In a toy hand generator this piece takes the crank's torque, up to 0.15 N m either way, to the gear train. Heights are from the housing's seam, along the crank's axis.

The housing has two plain ABS bores. The lower is 4.2 mm, 3 mm long, with its face at −3.2 mm. The upper starts with a face at 5.7 mm and is 6.5 mm wide, narrowing to 6.2 mm for its last 2.5 mm, up to 16.5 mm. The mating pinion has 12 teeth, module 0.5, 20°, shift +0.3, from 0.5 to 5 mm high, with its axis 15.2 mm away; the ratio is 49:12. Below it, on the same axis, turns a wheel of 11.6 mm radius, from −2.5 to 0.5 mm.

The crank's socket begins at 17 mm and is 8.5 mm deep, 6.1 mm round with flats 4.9 mm apart. A 2.3 x 8 mm tapping screw comes through its 2 mm web. The web's underside has a slot along the flats, 5.7 x 2.4 mm and 0.6 mm deep, as room for gate marks on the shaft's end. We make 50,000 a year, and nobody will grease it again.

Gear and shaft could be two pieces, but 0.15 N m would then need a key or a press fit between them. Moulded as one in acetal, they need neither, and acetal runs well in plain ABS bores.

The wheel has 49 teeth with a shift of −0.3 to suit the pinion, and is 3.5 mm wide, inside the pinion's 4.5 mm. The teeth carry 0.15 / 0.01225 = 12 N.

The neighbouring wheel leaves only 15.2 − 11.6 = 3.6 mm beside the axis. A shaft of 6 mm passes it with about 0.6 mm to spare. The crank's torque runs only above the gear's own wheel. The flats are the weakest place there: taken as a 4.8 mm rod, they see 150 × 16 / (π × 4.8³) = 7 MPa.

A 4 mm stub runs in the lower bore, and shoulders leave 0.2 mm of float at each face. The top end is 6 mm with flats 4.8 mm apart, and has a 1.8 mm hole in which the screw cuts 6 mm of thread. A core hole from below keeps the thick middle from sinking. Two opposed gates on the end face fill the shaft evenly round the core pin. They stand 1.8 mm from the axis, in line with the flats, so their marks, up to 0.5 mm proud, lie in the web's slot.

The model, in FreeCAD:

```python
"""Crank gear."""

import FreeCAD as App
import Part
from FreeCAD import Vector
from math import acos, cos, pi, radians, sin, sqrt, tan

RIB_DRAFT = 0.6
LAND = 3  # length of the stub, and of the shaft's straight part below the flats
LEAD_IN = 0.4
PILOT_D = 1.8
KEY_L = 8.5
END_FLOAT = 0.5
MODULE, PRESSURE_ANGLE, SHIFT, BACKLASH = 0.5, 20, 0.3, 0.1
LAST_TEETH = 49
TOOTH_ROOT_R = 0.3 * MODULE
LAST_W = 3.5
COLLAR_H = 0.5
STAGE = 4  # from one wheel to the next, along the pins
FIRST_WHEEL = 4.5  # from the motor's face
LAST_WHEEL = FIRST_WHEEL + 2 * STAGE
DYNAMO_FACE = -11
CRANK_BOSS_Z = 16.5
CRANK_SHAFT_D = 6
CRANK_STUB_D = 4
CRANK_KEY = (CRANK_SHAFT_D, 4.8)
CRANK_KEY_Z = CRANK_BOSS_Z + END_FLOAT


def lean(height, angle=RIB_DRAFT):
    """How far a drafted face moves over a height."""
    return abs(height) * tan(radians(angle))


def turned(points):
    """A round body about z, from its (radius, z) outline."""
    outline = Part.makePolygon([Vector(x, 0, z) for x, z in points + points[:1]])
    return Part.Face(outline).revolve(Vector(0, 0, 0), Vector(0, 0, 1), 360)


def post(d, tip, root):
    """A drafted boss or core pin, d across at its tip."""
    return turned([(0, tip), (d / 2, tip), (d / 2 + lean(tip - root), root), (0, root)])


def pilot(mouth, end):
    """The drafted hole in which a screw cuts its thread."""
    r, way = PILOT_D / 2, 1 if end > mouth else -1
    return turned([(0, mouth), (r + 0.25, mouth), (r + 0.02, mouth + way * 0.25), (r + 0.02 - lean(end - mouth), end), (0, end)])


def key_end(key, root, tip):
    """A keyed shaft end with its lead-in."""
    d, flats = key
    edge = tip - LEAD_IN
    at_edge = lean(edge - root)
    at_tip = at_edge + lean(tip - edge, 30)
    shaft = turned([(0, root), (d / 2, root), (d / 2 - at_edge, edge), (d / 2 - at_tip, tip), (0, tip)])
    side = [(flats / 2, root), (flats / 2 - at_edge, edge), (flats / 2 - at_tip, tip)]
    section = side + [(-y, z) for y, z in reversed(side)]
    outline = Part.makePolygon([Vector(-d, y, z) for y, z in section + section[:1]])
    return shaft.common(Part.Face(outline).extrude(Vector(2 * d, 0, 0)))


def gear_outline(teeth):
    """Involute teeth with rounded roots, the first on +X. Wheels are shifted in."""
    shift, addendum = -SHIFT, 1
    pitch, angle = MODULE * teeth / 2, radians(PRESSURE_ANGLE)
    base, root, tip = pitch * cos(angle), pitch + MODULE * (shift - 1.25), pitch + MODULE * (shift + addendum)
    thick = MODULE * (pi / 2 + 2 * shift * tan(angle)) - BACKLASH / 2
    centres = root + TOOTH_ROOT_R
    # a wheel's fillets meet the involute
    start, aside = sqrt(base ** 2 + (sqrt(centres ** 2 - base ** 2) - TOOTH_ROOT_R) ** 2), TOOTH_ROOT_R / base

    def flank(r, tooth, side, away=0):
        roll = acos(base / r)
        turn = 2 * pi * tooth / teeth + side * (thick / (2 * pitch) + tan(angle) - angle - tan(roll) + roll + away)
        return Vector(r * cos(turn), r * sin(turn), 0)

    def root_fillet(tooth, side):
        centre = flank(centres, tooth, side, aside)
        upper, lower = flank(start, tooth, side), centre * (root / centres)
        middle = (upper - centre) + (lower - centre)
        return upper, centre + middle * (TOOTH_ROOT_R / middle.Length), lower

    edges = []
    for k in range(teeth):
        rise, fall = ([flank(r, k, side) for r in (start, (start + tip) / 2, tip)] for side in (-1, 1))
        down, up = root_fillet(k, 1), root_fillet(k + 1, -1)
        edges += [
            Part.Arc(*rise).toShape(),
            Part.LineSegment(rise[2], fall[2]).toShape(),
            Part.Arc(*fall[::-1]).toShape(),
            Part.Arc(*down).toShape(),
            Part.LineSegment(down[2], up[2]).toShape(),
            Part.Arc(*up[::-1]).toShape(),
        ]
    return Part.Face(Part.Wire(edges))


def last_wheel(z, hub_r):
    outline = gear_outline(LAST_TEETH)
    outline.translate(Vector(0, 0, z))
    floor = Vector(0, 0, z + LAST_W - 1)
    recess = Part.makeCylinder(MODULE * LAST_TEETH / 2 - 2.4, 1, floor).cut(Part.makeCylinder(hub_r, 1, floor))
    return outline.extrude(Vector(0, 0, LAST_W)).cut(recess)


wheel, r = DYNAMO_FACE + LAST_WHEEL, CRANK_SHAFT_D / 2
foot, top = wheel - STAGE - COLLAR_H, wheel + LAST_W + COLLAR_H
shaft = turned([(0, foot - LAND), (CRANK_STUB_D / 2 - 0.3, foot - LAND), (CRANK_STUB_D / 2, foot - LAND + 0.3), (CRANK_STUB_D / 2, foot), (r - 0.2, foot), (r, wheel),
                (4, wheel), (4, top), (r + 0.15, top), (r, CRANK_KEY_Z - LAND), (r, CRANK_KEY_Z), (0, CRANK_KEY_Z)])
gear = last_wheel(wheel, 4.2).fuse(shaft).removeSplitter()
gear = gear.fuse(key_end(CRANK_KEY, CRANK_KEY_Z, CRANK_KEY_Z + KEY_L)).removeSplitter()
gear = gear.cut(pilot(CRANK_KEY_Z + KEY_L, top + 1))
gear = gear.cut(post(PILOT_D, top - 1, foot - LAND))

result = gear.removeSplitter()
Part.show(result)
```
